After the coils of a small motor are drawn into the stator, each slot must be closed so that no wire of 0.67 mm can slip out toward the rotor or touch the iron.

Radii are from the motor's axis. The slot's mouth is 2.2 mm wide and ends at radius 31, behind the tooth tips. From there the slot is lined with film. Between the liner's faces it measures 4.0 mm at radius 31 and 5.2 mm at radius 35.5, with straight flanks. The liner is open toward the mouth.

The core is 45 mm long and the liner stands out 3 mm at each end. The rotor's surface runs at radius 29.7. The part is pushed in endways over the wires, then everything is soaked in varnish and baked. Each motor has 24 slots, so we need 240,000 a year.

A flat strip would leave an open corner on each side, where a wire could reach the iron. A U of film closes both: its back lies behind the tooth tips, and its legs run down inside the liner.

The legs reach radius 35.5, so they lap the liner by 4.5 mm. They spread at the slot's own angle and lie flat on the liner. The wires press them outward, which holds the wedge until the varnish sets.

The round back has a radius of 2.2 mm. It bulges 0.24 mm into the mouth, which centres it there, and stays 1 mm clear of the rotor.

Polyester film 0.25 mm thick insulates, slides in easily and takes little room from the copper. The length is 51 mm, equal to the liner's, so the wires are covered for 3 mm beyond each end of the core. Pieces are die cut flat and bent hot in one round bend.

The part in CadQuery (millimetres):

```python
"""Slot wedge."""

from math import cos, radians, sin, tan
import cadquery as cq

CORE_L = 45
SLOTS = 24
SLOT_IN = 31
SLOT_AT = 40
SLOT_R = 3.4
LINER_T, CUFF = 0.25, 3
WEDGE_T, WEDGE_AT, WEDGE_LAP = 0.25, 33, 4.5  # its back lies behind the tooth tips and its legs lap the liner's
FLANK = radians(180 / SLOTS)
WEDGE_R, WEDGE_TIPS = SLOT_R - LINER_T - (SLOT_AT - WEDGE_AT) * sin(FLANK), SLOT_IN + WEDGE_LAP
WEDGE = (WEDGE_T, WEDGE_R, WEDGE_AT, WEDGE_TIPS)
LINER_L = CORE_L + 2 * CUFF


def slot_section(inset, start, centre=SLOT_AT, radius=SLOT_R):
    """A stator slot between parallel-sided teeth, from x = start to its round end."""
    r = radius - inset
    x, y = centre - r * sin(FLANK), r * cos(FLANK)
    low = y - (x - start) * tan(FLANK)
    return (
        cq.Workplane("XY", origin=(0, 0, -CUFF))
        .moveTo(x, y)
        .lineTo(start, low)
        .lineTo(start, -low)
        .lineTo(x, -y)
        .threePointArc((centre + (r if centre > start else -r), 0), (x, y))
        .close()
    )


def film_channel(t, r, centre, tips):
    outer = slot_section(0, tips, centre, r).extrude(LINER_L)
    inner = slot_section(t, tips, centre, r).extrude(LINER_L)
    return outer.cut(inner)


result = film_channel(*WEDGE)
```
